Please design the pointer that shows hundredths of a millimetre on a dial gauge. It is carried by a hub with a 3.8 mm flange in front and a 1.6 mm sleeve that passes through the pointer and is staked over behind; the sleeve will be cut to suit. The scale has 100 ticks, each 0.25 mm wide, from 21.8 mm (every fifth from 20.9 mm) to 24.1 mm from the axis, on a white face 1.0 mm behind the pointer. The crystal's side wall begins 24.2 mm from the axis, and near there its roof is only 0.7 mm in front of the pointer's rear face. The dial may stand upright, and a hairspring holds the shaft to one side with just 0.014 N mm, which the pointer's own weight must not overcome. It makes about ten quick turns each way. Quantity: 8,000 a year.

Weight off the axis is the enemy here, so the blade is thin and tapers: 0.2 mm spring steel, 1.1 mm wide at the hub and 0.25 mm at the tip, the width of a tick. The tip reaches 23.7 mm, so it covers most of each tick and stays 0.5 mm from the crystal's wall.

A tail, widened to 2 mm near its end about 9 mm behind the axis, takes back a third of the blade's moment. What remains is about 0.0015 N mm, a ninth of the hairspring's torque, so a longer tail is not needed.

A 3.8 mm boss matches the hub's flange, with a 1.6 mm hole for the sleeve. Spring steel stays flat when it is handled and staked. The hand is stamped, and then blackened to stand out on the white face. The tip is no finer than the strip is thick, so the punch lasts.

The model, in CadQuery:

```python
"""Long hand."""

import cadquery as cq

TICK_W = 0.25
HAND_T = 0.2
LONG_HAND = [(-9, 0, 0.2), (-7.9, 1, 0.2), (-6.2, 0.6, 2), (0, 0.55, 0), (23.7, TICK_W / 2, 0.1)]  # tail to tip: x, half width, corner radius
LONG_HUB = (3.8, 0.6)
SLEEVE_D = 1.6


def mirrored(side):
    """The points of a flat outline about the X axis, from the corners of one side."""
    return [(x, -y) for x, y, r in side if y] + [(x, y) for x, y, r in side[::-1]]


side = LONG_HAND
boss_d = LONG_HUB[0]

blade = cq.Workplane("XY").polyline(mirrored(side)).close().extrude(HAND_T)
for x, y, r in side:
    if r:
        corner = cq.selectors.BoxSelector((x - 0.01, -y - 0.01, 0), (x + 0.01, y + 0.01, HAND_T))
        blade = blade.edges("|Z").edges(corner).fillet(r)

boss = cq.Workplane("XY").circle(boss_d / 2).extrude(HAND_T)
sleeve_hole = cq.Workplane("XY").circle(SLEEVE_D / 2).extrude(HAND_T)

result = blade.union(boss).cut(sleeve_hole)
```
